A caged drone's 43 g battery slides in from the tail and hangs under the frame in this holder. Coordinates are from the drone's centre: y to the nose, z up.

- Frame: underside z −2.5; body radius 23; nose strip 14.8 wide to y 39.8; tail foot 21 wide, y −82 to −73.
- Tapping screws, 1.7 mm: four from below at radius 29 on the diagonals, round collars 3.8 × 0.6; two from above at y −40 and −77.5.
- Battery: rails 27.6 wide, underside z −26.4; body below them 23.4 wide; top z −19.6; nose y 34.3. Side barbs, 1.1 proud, catch at y −67.9.
- Battery connector 12 × 3.2 × 5.4: rear face y 35.2, centre z −25.5; two blades reach back from it to y 29.8.
- Supply socket 10.2 × 5.2, y 7 to 12.5, centre z −8.4; a groove 5.4 long, 1.4 wide and 0.6 deep lies across the middle of its underside at y 9.75.
- A battery put in upside down must not reach the connector.
- Cooling air from the frame leaves here.
- Falls of 1.5 m; 30,000 a year.

Snap clips, sliding rails and falls suit nylon, so the bay is one PA6 moulding. Its walls are about 1 mm thick and leave the battery some 0.25 mm a side.

Five lips on each side, 13 mm long and 1.1 mm thick, carry the rails. The first pair begins with a ramp 4.5 mm long, so the battery finds its way in. Each lip is formed through a slot in the roof, with faces leaning 3° where the mould shuts, so no slides are needed. Ribs under the roof stop 0.3 mm above the battery. A notch in each wall takes a barb.

Two legs reach down to z −34. They pass the 23.4 mm body but stop the wider rails of an upside-down battery.

A bowl under the frame has eight vents of 5 × 2 mm and two clips for the supply socket. The battery connector drops into a shaft at the nose and snaps under a barb. A pillar and a tower at the tail take the two upper screws.

The part in build123d (millimetres):

```python
"""Battery bay."""

import math
from functools import cache
from build123d import *

UP = (Align.CENTER, Align.CENTER, Align.MIN)
DRAFT = 1  # degrees
DEEP_DRAFT = 0.6  # on the long walls that guide the pack
SHUT_OFF = 3  # on windows in which the mould's halves shut on each other
PILOT_D = 1.35
CLEAR_D = 1.9
RECESS_D = 3.8
TAP_SHORT = 5
BOSS_D = 3.8
ARM_TURNS = (45, 135, 225, 315)
WALL = 1
UNDER = -2.5
BODY_R = 23
TAIL_WIDE = 21
TAIL_LONG = 9
TAIL_END = -82
TAIL_Y = TAIL_END + TAIL_LONG / 2
TURRET_Y = -40
BODY_SCREW_AT, COLLAR_HIGH = 29, 0.6
CAP_WIDE, CAP_TO = 14.8, 39.8  # the bay's nose, which the frame covers
SUPPLY_X = 2.5
XT30 = (10.2, 5.2)
XT30_SOCKET_LONG = 5.5
XT30_Y = 7
XT30_GROOVE = (1.4, 0.6)
PACK_TOP = -19.6
PACK_SPLIT = -25.5
PACK_LOW = -36.5
PACK_SHOULDER = 27.5
PACK_NOSE = 34.3
PACK_NOSE_WIDE = 19.6
LID_WIDE = 27.6
RAIL_LOW = -26.4
LATCH_RAMP = 3.6
JACK_NOSE = (8.4, 3.4)
BLADE_CONTACT = (0.6, 5.4, 2.8)
INLET = (12, 3.2, 5.4)
BAY_TOP, BAY_WIDE, BAY_PLAY, BAY_MOUTH = -11, 30.3, 0.25, -70.5
BAY_ROOF = BAY_TOP - 0.8
LIP_TOP, LIP_THICK, LIP_IN = RAIL_LOW, 1.1, 12.2  # the pack's rails slide on the lips
BAY_LOW = LIP_TOP - LIP_THICK
LIP_Y, LIP_LONG = (BAY_MOUTH, -54, -37, -15.6, 2.6), 13  # each is formed through a slot in the roof
MOUTH_RAMP, LIP_RAMP = (4.5, 2.5), (2.5, 0.8)  # long, deep
LEG_Y, LEG_LONG, LEG_LOW = LIP_Y[2] + 4, 9, -34  # two legs stop a pack that comes upside down
RIB_Y, RIB_THICK, RIB_LOW, END_RIB_THICK = (-56.2, -44, -21, 0, 23), 0.9, PACK_TOP + 0.3, 1.6
CATCH_Y = BAY_MOUTH + 2.2
CATCH_TOP = -22.2
BOWL_VENT_X, BOWL_VENT_Y, VENT = 18.3, (-6, -2, 2, 6), (5, 2)  # in the bowl's floor, outside the battery's walls
EAR_D, EAR_FLOOR = 6, 1.8
SHAFT_FROM = PACK_NOSE + 0.9  # the shaft that holds the inlet
SHAFT_LOW = PACK_SPLIT - INLET[2] / 2
INLET_BARB_Y, INLET_BARB_Z, INLET_BARB_WIDE = SHAFT_FROM + INLET[1] - 0.4, SHAFT_LOW + INLET[2] + 0.2, 3  # on the shaft's front wall
CLIP_X, CLIP_Y, CLIP_Z = XT30[0] / 2 + 0.1, XT30_Y + XT30_SOCKET_LONG / 2, BAY_TOP + XT30[1] + 0.15  # two clips hold the supply socket
CLIP_WIDE, CLIP_THICK, CLIP_BARB = 4.2, 0.9, 0.7
SIDES = (1, -1)


def level(z):
    return Plane.XY.offset(z)


def post(d, z0, z1, draft=DRAFT, mode=Mode.ADD):
    """A round boss or cored hole at the current locations: d across at z0, narrowing toward z1."""
    high = abs(z1 - z0)
    with Locations(Location((0, 0, z0), (0 if z1 > z0 else 180, 0, 0))):
        if draft:
            return Cone(d / 2, d / 2 - high * math.tan(math.radians(draft)), high, align=UP, mode=mode)
        return Cylinder(d / 2, high, align=UP, mode=mode)


def slab(outline, z0, z1, draft=DRAFT, mode=Mode.ADD):
    """The outline laid at z0 and drawn out to z1, narrowing by the draft."""
    faces = [Pos(0, 0, z0) * (f if (f.normal_at().Z > 0) == (z1 > z0) else -f) for f in outline.faces()]
    return extrude(faces, amount=abs(z1 - z0), taper=draft, mode=mode)


def oblong(x0, x1, y0, y1, corner=0):
    with BuildSketch() as outline:
        with Locations(((x0 + x1) / 2, (y0 + y1) / 2)):
            RectangleRounded(x1 - x0, y1 - y0, corner) if corner else Rectangle(x1 - x0, y1 - y0)
    return outline.sketch


def run(high, draft=SHUT_OFF):
    """How far a face with this draft leans over that height."""
    return abs(high) * math.tan(math.radians(draft))


def wedge(x0, x1, y0, y1, z0, z1, drafts, mode=Mode.ADD):
    """An oblong laid at z0 and drawn out to z1, with a draft of its own on each side: at x0, x1, y0 and y1."""
    left, right, back, front = (run(z1 - z0, draft) for draft in drafts)
    return loft([Pos(0, 0, z0) * oblong(x0, x1, y0, y1), Pos(0, 0, z1) * oblong(x0 + left, x1 - right, y0 + back, y1 - front)], ruled=True, mode=mode)


def body_screws():
    return PolarLocations(BODY_SCREW_AT, len(ARM_TURNS), ARM_TURNS[0])


def symmetric(*points):
    """A polygon from its corners on the right, rear to front."""
    return Polygon(*points, *[(-x, y) for x, y in reversed(points)], align=None)


def aside(side, x0, x1, y0, y1, corner=0):
    """An oblong on the right (1) or the left (-1)."""
    return oblong(*sorted((side * x0, side * x1)), y0, y1, corner)


def bay_outline(inset, end):
    with BuildSketch() as outline:
        symmetric((BAY_WIDE / 2 - inset, end), (BAY_WIDE / 2 - inset, PACK_SHOULDER + 0.7 - inset * 0.5), (PACK_NOSE_WIDE / 2 + 1.1 - inset * 0.8, SHAFT_FROM - min(inset, 0.9)))
    return outline.sketch


def mouth_y(z):
    """The rear edge of the bay's walls."""
    return BAY_MOUTH + (PACK_SPLIT - z) * math.tan(math.radians(SHUT_OFF))  # it leans with the first lip's slot


@cache
def latch_notch():
    """In the right wall, open below."""
    low = BAY_LOW - MOUTH_RAMP[1]
    with BuildPart() as notch:
        slab(oblong(LID_WIDE / 2 - 0.1, BAY_WIDE, CATCH_Y - run(CATCH_TOP - low), CATCH_Y + LATCH_RAMP + 2.3), low, CATCH_TOP, SHUT_OFF)
    return notch.part


@cache
def inlet_window():
    """The way through the shaft's floor by which the mould reaches under the inlet's barb."""
    low = SHAFT_LOW - WALL
    spread = run(INLET_BARB_Z - low)
    with BuildPart() as window:
        wedge(-INLET_BARB_WIDE / 2 - spread, INLET_BARB_WIDE / 2 + spread, INLET_BARB_Y - spread, SHAFT_FROM + INLET[1] + 0.25, low, INLET_BARB_Z, (SHUT_OFF, SHUT_OFF, SHUT_OFF, DEEP_DRAFT))
    return window.part


@cache
def bay_lips():
    """The lips on the right, each with a ramp at its rear."""
    with BuildPart() as lips:
        with BuildSketch(Plane.YZ.offset(LIP_IN)):
            for y in LIP_Y:
                long, deep = MOUTH_RAMP if y == BAY_MOUTH else LIP_RAMP
                Polygon((y, LIP_TOP - deep), (y, BAY_LOW - deep), (y + long, BAY_LOW), (y + LIP_LONG, BAY_LOW), (y + LIP_LONG, LIP_TOP), (y + long, LIP_TOP), align=None)
        extrude(amount=BAY_WIDE / 2 - LIP_IN - 0.2)
    return lips.part


@cache
def bay_wells():
    """What the mould's upper half forms below the bay's roof: the tops of the lips and the inlet's shaft."""
    wall, top, low = LID_WIDE / 2 + BAY_PLAY + 0.25, BAY_TOP + 0.5, BAY_LOW - MOUTH_RAMP[1]
    spread = run(top - low)
    with BuildPart() as wells:
        for y in LIP_Y:
            rear = mouth_y(top) if y == BAY_MOUTH else y - spread
            wedge(LIP_IN - spread - 0.2, wall, rear, y + LIP_LONG + spread, top, low, (SHUT_OFF, DEEP_DRAFT, SHUT_OFF, SHUT_OFF))
        add(latch_notch(), mode=Mode.SUBTRACT)
        with BuildSketch(Plane.YZ):
            for y in LIP_Y:
                long, deep = MOUTH_RAMP if y == BAY_MOUTH else LIP_RAMP
                Polygon((y - 1, LIP_TOP - deep), (y - 1, PACK_LOW), (y + LIP_LONG + 1, PACK_LOW), (y + LIP_LONG + 1, LIP_TOP), (y + long, LIP_TOP), (y, LIP_TOP - deep), align=None)
        extrude(amount=BAY_WIDE, mode=Mode.SUBTRACT)
        mirror(about=Plane.YZ)
        slab(oblong(-INLET[0] / 2 - 0.3, INLET[0] / 2 + 0.3, SHAFT_FROM - 0.16, SHAFT_FROM + INLET[1] + 0.25), top, SHAFT_LOW, 0.5)
        with BuildSketch(Plane.YZ):  # the barb with its lead-in
            Polygon((INLET_BARB_Y, INLET_BARB_Z), (INLET_BARB_Y + 1, INLET_BARB_Z), (INLET_BARB_Y + 1, INLET_BARB_Z + 3), (INLET_BARB_Y, INLET_BARB_Z + 0.5), align=None)
        extrude(amount=INLET_BARB_WIDE / 2, both=True, mode=Mode.SUBTRACT)
        add(inlet_window(), mode=Mode.SUBTRACT)
        slab(oblong(-JACK_NOSE[0] / 2 - 0.7, JACK_NOSE[0] / 2 + 0.7, SHAFT_FROM - BLADE_CONTACT[1] - 0.4 - spread, SHAFT_FROM + 1.5), top, SHAFT_LOW, SHUT_OFF)
    return wells.part


@cache
def bay_hollows():
    """What the mould's lower half forms above the bay's roof: the tail tower's inside, the screw recesses and the clips' barbs."""
    below = BAY_ROOF - 0.5
    with BuildPart() as hollows:
        slab(oblong(1.1 - TAIL_WIDE / 2, TAIL_WIDE / 2 - 1.1, TAIL_END + END_RIB_THICK + 0.1, TAIL_END + TAIL_LONG - 1.1, 0.4), below, UNDER - WALL)
        with Locations((0, TAIL_Y)):
            post(BOSS_D, UNDER, UNDER - TAP_SHORT, mode=Mode.SUBTRACT)
        with body_screws():
            post(RECESS_D + 0.2, below, UNDER - COLLAR_HIGH - EAR_FLOOR + 0.6)
        with Locations((0, TURRET_Y)):
            post(BOSS_D - 1.6, below, UNDER - TAP_SHORT - WALL)
        window = wedge(CLIP_X - 1.6, CLIP_X + 0.12, CLIP_Y - CLIP_WIDE / 2, CLIP_Y + CLIP_WIDE / 2, BAY_ROOF, CLIP_Z, (SHUT_OFF, DRAFT, SHUT_OFF, SHUT_OFF))
        mirror(window, about=Plane.YZ)
    return hollows.part


@cache
def make_bay():
    inside = (BAY_WIDE - LID_WIDE) / 2 - BAY_PLAY + 0.15
    with BuildPart() as tunnel:
        slab(bay_outline(inside, TAIL_END - 1), BAY_ROOF, LEG_LOW - 1, -DEEP_DRAFT)
        for y in RIB_Y:
            slab(oblong(-BAY_WIDE / 2, BAY_WIDE / 2, y, y + RIB_THICK), BAY_ROOF, RIB_LOW, DEEP_DRAFT, Mode.SUBTRACT)
    with BuildPart() as bay:
        # the tunnel for the pack: side walls with a notch for each latch, a leg, and lips from the mouth to the nose
        slab(bay_outline(0, BAY_MOUTH - 1), BAY_ROOF, LEG_LOW, DEEP_DRAFT)
        with BuildSketch(Plane.YZ):
            under = LEG_LOW - 1
            Polygon((TAIL_END, BAY_LOW - MOUTH_RAMP[1]), (TAIL_END, under), (LEG_Y - 0.3, under), (LEG_Y - 0.5, BAY_LOW), (BAY_MOUTH + MOUTH_RAMP[0], BAY_LOW), (BAY_MOUTH, BAY_LOW - MOUTH_RAMP[1]), align=None)
            Polygon((LEG_Y + 2, under), (CAP_TO, under), (CAP_TO, BAY_LOW), (LEG_Y + LEG_LONG, BAY_LOW), align=None)
        extrude(amount=BAY_WIDE, both=True, mode=Mode.SUBTRACT)
        slab(oblong(-CAP_WIDE / 2, CAP_WIDE / 2, PACK_NOSE - 1, CAP_TO, 1), BAY_ROOF, SHAFT_LOW - WALL, DEEP_DRAFT)
        add(tunnel.part, mode=Mode.SUBTRACT)
        add([bay_lips(), bay_lips().mirror(Plane.YZ)])
        add([latch_notch(), latch_notch().mirror(Plane.YZ)], mode=Mode.SUBTRACT)
        with BuildSketch(Plane.YZ):
            Polygon((TAIL_END, BAY_TOP), (TAIL_END, LEG_LOW), (mouth_y(LEG_LOW), LEG_LOW), (mouth_y(BAY_TOP), BAY_TOP), align=None)
        extrude(amount=BAY_WIDE, both=True, mode=Mode.SUBTRACT)
        for side in SIDES:
            slab(aside(side, LIP_IN, BAY_WIDE / 2 - 0.4, LEG_Y, LEG_Y + 1.2), BAY_LOW, LEG_LOW, DEEP_DRAFT)
        slab(oblong(-TAIL_WIDE / 2, TAIL_WIDE / 2, TAIL_END, TAIL_END + END_RIB_THICK), BAY_ROOF, RIB_LOW, DEEP_DRAFT)
        # roof, bowl and screw ears
        with BuildSketch(mode=Mode.PRIVATE) as bowl:
            Circle(BODY_R + 0.15)
            add(oblong(-CAP_WIDE / 2, CAP_WIDE / 2, 0, CAP_TO, 1))
        slab(bay_outline(0, BAY_MOUTH - 3), BAY_ROOF, BAY_TOP, 0)  # it ties the walls together behind the first slots
        slab(oblong(-TAIL_WIDE / 2, TAIL_WIDE / 2, TAIL_END, BAY_MOUTH), BAY_ROOF, BAY_TOP, 0)
        slab(bowl.sketch, BAY_ROOF, UNDER, DEEP_DRAFT)
        for turn in ARM_TURNS:
            slab(Rot(0, 0, turn) * oblong(BODY_R - 0.5, BODY_SCREW_AT, -0.5, 0.5), BAY_ROOF, UNDER, DEEP_DRAFT)
        with body_screws():
            post(EAR_D, BAY_ROOF, UNDER)
            post(BOSS_D + 0.15, UNDER, UNDER - COLLAR_HIGH, 10, Mode.SUBTRACT)
            post(CLEAR_D, UNDER, BAY_ROOF, 0, Mode.SUBTRACT)
        with BuildSketch(mode=Mode.PRIVATE) as room:
            Circle(BODY_R - 0.85)
            add(oblong(0.95 - CAP_WIDE / 2, CAP_WIDE / 2 - 0.95, 0, CAP_TO - 0.95, 0.3))
        slab(room.sketch, UNDER, BAY_TOP, DEEP_DRAFT, Mode.SUBTRACT)
        # the supply socket's clips, and a rib in its groove
        clip = wedge(CLIP_X - CLIP_BARB - 0.1, CLIP_X + CLIP_THICK, CLIP_Y - CLIP_WIDE / 2, CLIP_Y + CLIP_WIDE / 2, BAY_ROOF, CLIP_Z + 1.4, (DEEP_DRAFT, DEEP_DRAFT, SHUT_OFF, SHUT_OFF))
        mirror(clip, about=Plane.YZ)
        with BuildSketch(Plane.XZ.offset(-CLIP_Y)):
            symmetric((CLIP_X - CLIP_BARB - 0.2, CLIP_Z + 0.2), (CLIP_X + 0.3, CLIP_Z + 1.5))
        extrude(amount=CLIP_WIDE, both=True, mode=Mode.SUBTRACT)
        slab(oblong(-SUPPLY_X, SUPPLY_X, CLIP_Y - XT30_GROOVE[0] / 2 + 0.1, CLIP_Y + XT30_GROOVE[0] / 2 - 0.1), BAY_TOP, BAY_TOP + XT30_GROOVE[1] - 0.1, 3)
        # tail tower and pillar, under the frame's tail strut
        slab(oblong(-TAIL_WIDE / 2, TAIL_WIDE / 2, TAIL_END, TAIL_END + TAIL_LONG, 1), BAY_TOP, UNDER)
        with Locations((0, TURRET_Y)):
            post(BOSS_D + 0.5, BAY_TOP, UNDER)
        with Locations((0, TURRET_Y), (0, TAIL_Y)):
            post(PILOT_D, UNDER, UNDER - TAP_SHORT + 0.8, 0.5, Mode.SUBTRACT)
        with BuildSketch(level(BAY_TOP)):
            with Locations(*[(side * BOWL_VENT_X, y) for side in SIDES for y in BOWL_VENT_Y]):
                SlotOverall(*VENT)
        extrude(amount=-WALL, mode=Mode.SUBTRACT)
        add(bay_hollows(), mode=Mode.SUBTRACT)
        add(bay_wells(), mode=Mode.SUBTRACT)
        add(inlet_window(), mode=Mode.SUBTRACT)
    return bay.part


result = make_bay()
```
